Four joints in a small robot run on plain thrust faces and need 0.05 to 0.1 mm of axial play. The servos' heights scatter by more than that. This part fills the gap between a servo's horn and the piece that the horn turns.

- Horn: flat face, 16 mm diameter, with four M2 threads on a 12 mm circle, at 45° to its axes. Its centre screw has a head 7 mm wide, which stands above the face.
- The turned piece is 2 mm aluminium sheet at the two hip joints. At the two shoulder joints it is nylon, 3.5 mm thick under the screw heads, and holds the horn in a recess of 16.1 mm diameter.
- Gap to fill: 0 to 1 mm, gauged on each joint and matched in steps of 0.05 mm; 0.5 mm is the nominal case.
- The four screws clamp the stack and pass 1.37 N·m through it, reversing at every step.
- The thickness must not settle in use.
- Twelve joints a year.

Play of 0.05 mm is lost if the filler creeps under its screws, which then draw the turned piece onto its thrust face, so plastic is out. I use stainless steel 304 shim stock, which is sold in close thicknesses and does not rust.

The nominal shim is a flat disc 0.5 mm thick. The same laser path cuts foils of 0.05, 0.1 and 0.2 mm, and the fitter stacks what the gauge asks for.

At 15.8 mm diameter, the disc drops into the 16.1 mm recess without touching its wall. A 7.4 mm hole clears the centre screw's head, and four 2.2 mm holes pass the M2 screws. The narrowest web, between screw hole and rim, is 0.8 mm.

The torque puts 1.37 / (4 × 0.006) = 57 N on each screw. At a friction of 0.15, clamping carries it if each screw pulls 57 / 0.15 = 380 N. At the hips an M2 screw holds that: it is 60% of the proof load in class 4.8, 640 N.

At the shoulders the same pull would press 43 MPa into the nylon under each 4 mm head. Nylon creeps at that, so friction can't be counted on there, and in 2.2 mm holes the joint could slip by up to 0.2 mm at the screws, about 2°. The nylon piece's four holes must therefore be made 2.0 mm, a close fit on the screws, which then bear on it with 57 / (2 × 3.5) = 8 MPa. The shim keeps its 2.2 mm holes and is only squeezed.

CAD program (CadQuery, mm):

```python
"""Horn shim. Sets the play of hip yaw and shoulder pitch. The horn's height is gauged from the bearing's face, and foils of up to 1 in all, in steps of 0.05, are laid on it."""

import math
import cadquery as cq

CLEAR_M2 = 2.2
HORN_PCD = 12
HORN_HOLES = [(HORN_PCD / 2 * math.cos(math.radians(a)), HORN_PCD / 2 * math.sin(math.radians(a))) for a in range(45, 360, 90)]
AXIS_HEAD_HOLE = 7.4
HORN_SHIM_T, HORN_SHIM_D = 0.5, 15.8  # the middle of its range


def horn_seat(body, start, end, u=0, v=0):
    """The holes for a horn's centre screw and its four screws."""
    tools = (
        cq.Workplane("XY", origin=(u, v, start))
        .circle(AXIS_HEAD_HOLE / 2)
        .pushPoints(HORN_HOLES)
        .circle(CLEAR_M2 / 2)
        .extrude(end - start)
    )
    return body.cut(tools)


shim = cq.Workplane("XY").circle(HORN_SHIM_D / 2).extrude(HORN_SHIM_T)
shim = horn_seat(shim, 0, HORN_SHIM_T)

result = shim
```
